A soft pad wipes a level solar panel. It needs a back that keeps it flat and presses it on the glass with 2 to 4 N in all, evenly, even as the pad wears by 3 mm. Heights count from the glass; x and y from the midpoint between two towing pins.

- Pad: glued below, 6 thick, 638 x 37, its front edge at y -18. In front of that edge it has a fringe of fingers 7 long, which must stay free to bend.
- Wiper strip: underside at 9.5. It carries the pins, 8 across, at x ±200, reaching down to 3.5.
- The plastic strip may grow 0.6 at each pin in the sun.
- At each end an axle 8 wide hangs from the strip to height 5.5, from x 292 outward at y -5. It must not be touched.
- The cells end at x ±317 and must be wiped to there.
- Towing force: 10 N. Constantly wet.
- 50 a year; the pad must change without tools.

If the back is heavy enough, it needs no springs, and its force stays the same as the pad wears. Stainless sheet of 634 x 36 x 1.5 mm, less its cut-outs, has a volume of 33 cm³ and weighs 0.26 kg, which is 2.6 N. It resists the water, and laser cutting under nitrogen leaves an edge free of oxide. Burrs and sharp edges can remain, so the plate is deburred all round: hands slide it out at each change of pad.

With the pad below it, the top lies at 7.5 mm, so the plate can rise 2 mm before it meets the strip. It is loose on the pins and slides out by hand once the strip is lifted.

The pin slots are 10 x 8.5 mm. Along x they leave 1 mm either way, more than the 0.6 mm of growth; along the stroke only 0.25 mm.

Each end is forked by a notch 11 mm wide that leaves 1.5 mm on both sides of the axle. The prongs, 7.5 and 17.5 mm wide, back the pad out to the last cell.

CAD program (OpenSCAD, mm):

```openscad
// Pad holder. It leaves the pad's fingers free.
//
// The origin is midway between the pins, on the plate's underside, 6 above the glass.
// PIN_Y and AXLE_Y count from the strip's rear edge.

$fn = 96;
eps = 0.01;

CELL_L = 157;
CELL_GAP = 2;
CELL_COLUMNS = 4;
FIELD_L = CELL_COLUMNS * (CELL_L + CELL_GAP) - CELL_GAP;
STRIP_L = 634;
// a loose steel back; its weight and the pad's press evenly with 3 N, or 3.7 N wet
HOLDER_L = FIELD_L;
HOLDER_W = 36;
HOLDER_T = 1.5;
HOLDER_R = 2;
PIN_X = 200;
PIN_Y = -26;
PIN_SLOT = [10, 8.5];
AXLE_Y = -31;
AXLE_FLAT = 25;
AXLE_NOTCH = 11;  // pad and holder are forked round each axle and float past it; both prongs wipe

// A slot along x, centred; size is its overall length and width.
module slot(size) {
    hull()
        for (side = [-1, 1])
            translate([side * (size[0] - size[1]) / 2, 0])
                circle(d = size[1]);
}

module forked_plate() {
    offset(r = HOLDER_R) offset(delta = -HOLDER_R)
        difference() {
            square([HOLDER_L, HOLDER_W], center = true);
            for (side = [-1, 1])
                translate([side * STRIP_L / 2, AXLE_Y - PIN_Y])
                    slot([2 * AXLE_FLAT + AXLE_NOTCH, AXLE_NOTCH]);
        }
}

module holder() {
    difference() {
        linear_extrude(HOLDER_T)
            forked_plate();
        for (side = [-1, 1])
            translate([side * PIN_X, 0, -eps])
                linear_extrude(HOLDER_T + 2 * eps)
                    slot(PIN_SLOT);
    }
}

holder();
```
